This part carries the motor and lower screw bearing of a robot's lift on a base plate. Datum: the screw's axis on the base; x right, y rearward.

- Screw bearing: flange 38 mm up, pilot 36 × 8, four M4 on a 44 circle at 45°.
- Motor: axis at x -62.5, face 38 up, frame 60, pilot 50 × 2.5, four 5.5 holes on a 70 circle at 45°. It slides 1.5 to tension the belt, and lifts out with its 35 mm pulley.
- Belt: 3.8 thick, 9 to 18 up, round two 35 mm pulleys; changeable with the motor out.
- Screw thrust: 2,100 N peak, either way.
- Rear cover: inner face at y 31.5, turning 45° forward at x -91.4 with an inner bend radius of 3; M3 screw at x 0, 8 up.
- Cable mount: M3 in front, at x -12, 30 up.
- Corner post: surface at x -98.
- 300 a year.

Motor and screw bearing need parallel seats at one height, with the belt between them and the base. A single 6061-T6 block, 138 × 61.5 × 38 mm, does this. The belt's pocket is milled 24 mm deep from below, then both seats are cut from above in one set-up.

That leaves a 14 mm roof for the M4 threads. Peak thrust is 2,100 / 4 = 525 N per bearing screw when it pulls upward. Four M5 threads underneath hold the block to the base.

The motor's pilot runs in a seat 50 wide and 51.5 long. M4 screws in its 5.5 holes give the same 1.5 mm. The 38 mm hole below lets the 35 mm pulley through.

The pocket's 22.5 mm end radius leaves 5 mm round a pulley, enough for the 3.8 mm belt to pass. A 60 mm window at the rear gives access to it. The 4 mm edge chamfers follow the cover's slanted corner and clear its bend. The bend begins at x -90.1 and the rear left chamfer at x -90, still on the cover's flat. A 3 mm chamfer would begin only at x -91, and the block's edge would stand 0.12 mm into the cover. All four edges get the same size.

The part in CadQuery (millimetres):

```python
"""Lift housing. The origin lies on the base, 98 in front of the screw's axis."""

import math
import cadquery as cq

PITCH = 5
BODY_W = 262
BASE_T = 14
SKIN = 1.5
INSIDE = BODY_W / 2 - SKIN
SHELL_FACE_Z = (22, 590)
HOUSING_TIE = (-12, 44)
LIFT_MOTOR_FRAME, LIFT_MOTOR_PILOT, LIFT_MOTOR_CIRCLE = 60, 50, 70
SCREW_Y = 98
LIFT_TEETH = (20, 20)
LIFT_BELT = 225
LIFT_TAKE_UP = 1.5  # the motor slides so far on its screws, which are a size under its holes
HOUSING_X, HOUSING_TOP, HOUSING_ROOF, HOUSING_WINDOW_X = (-94, 44), 52, 14, (-72, -12)
HOUSING_POCKET_R, HOUSING_POCKET_END, HOUSING_SEAT, HOUSING_WAY = 22.5, 14, 4, 38  # the pocket leaves 5 round a pulley's flange, for a belt 3.8 thick
CARTRIDGE_PILOT = 36
CARTRIDGE_CIRCLE = 44


def polar(r, angle, at=(0, 0)):
    return at[0] + r * math.cos(math.radians(angle)), at[1] + r * math.sin(math.radians(angle))


def circle(d, n, start=0, at=(0, 0)):
    return [polar(d / 2, start + 360 * k / n, at) for k in range(n)]


def block(xs, ys, zs):
    size = [b - a for a, b in (xs, ys, zs)]
    return cq.Workplane("XY", origin=(xs[0], ys[0], zs[0])).box(*size, centered=False)


LIFT_CENTRES = (LIFT_BELT - LIFT_TEETH[0] * PITCH) / 2
SCREW_AT = (0, SCREW_Y)
LIFT_MOTOR_AT = (-LIFT_CENTRES, SCREW_Y)
LIFT_MOTOR_SCREWS = circle(LIFT_MOTOR_CIRCLE, 4, 45, LIFT_MOTOR_AT)
HOUSING_SCREWS = [(x, y) for x in (LIFT_MOTOR_SCREWS[1][0], HOUSING_X[1] - 7) for _, y in LIFT_MOTOR_SCREWS[1:3]]


def make_lift_housing():
    """Carries motor and screw, with the belt in a pocket underneath; with the motor lifted out, the belt is changed through the window at the back."""
    h, front = HOUSING_TOP - BASE_T, SCREW_Y - LIFT_MOTOR_FRAME / 2
    roof = h - HOUSING_ROOF
    top = cq.Workplane("XY", origin=(0, 0, h))

    pocket = (
        cq.Workplane("XY")
        .center((LIFT_MOTOR_AT[0] + HOUSING_POCKET_END) / 2, SCREW_Y)
        .slot2D(HOUSING_POCKET_END - LIFT_MOTOR_AT[0] + 2 * HOUSING_POCKET_R, 2 * HOUSING_POCKET_R)
        .extrude(roof)
    )
    window = block(HOUSING_WINDOW_X, (SCREW_Y, INSIDE), (0, roof))
    # the motor's pilot slides in it
    seat = (
        cq.Workplane("XY", origin=(*LIFT_MOTOR_AT, h - HOUSING_SEAT))
        .slot2D(LIFT_MOTOR_PILOT + LIFT_TAKE_UP, LIFT_MOTOR_PILOT)
        .extrude(HOUSING_SEAT)
    )
    screws = cq.Workplane("XY").pushPoints(HOUSING_SCREWS).circle(5 / 2).extrude(11)

    return (
        block(HOUSING_X, (front, INSIDE), (0, h))
        .edges("|Z")
        .chamfer(4)  # at the rear left it begins before the cover's bend
        .cut(pocket)
        .cut(window)
        .cut(seat)
        .copyWorkplane(top)
        .pushPoints([LIFT_MOTOR_AT])
        .hole(HOUSING_WAY, HOUSING_ROOF)
        .copyWorkplane(top)
        .pushPoints([SCREW_AT])
        .hole(CARTRIDGE_PILOT, HOUSING_ROOF)
        .copyWorkplane(top)
        .pushPoints(LIFT_MOTOR_SCREWS + circle(CARTRIDGE_CIRCLE, 4, 45, SCREW_AT))
        .hole(4, HOUSING_ROOF)
        .cut(screws)
        .copyWorkplane(cq.Workplane("ZX", origin=(0, INSIDE, SHELL_FACE_Z[0] - BASE_T)))
        .hole(3, INSIDE - SCREW_Y - HOUSING_POCKET_R + 1)
        .copyWorkplane(cq.Workplane("XZ", origin=(HOUSING_TIE[0], front, HOUSING_TIE[1] - BASE_T)))
        .hole(3, 9)
    )


result = make_lift_housing()
```
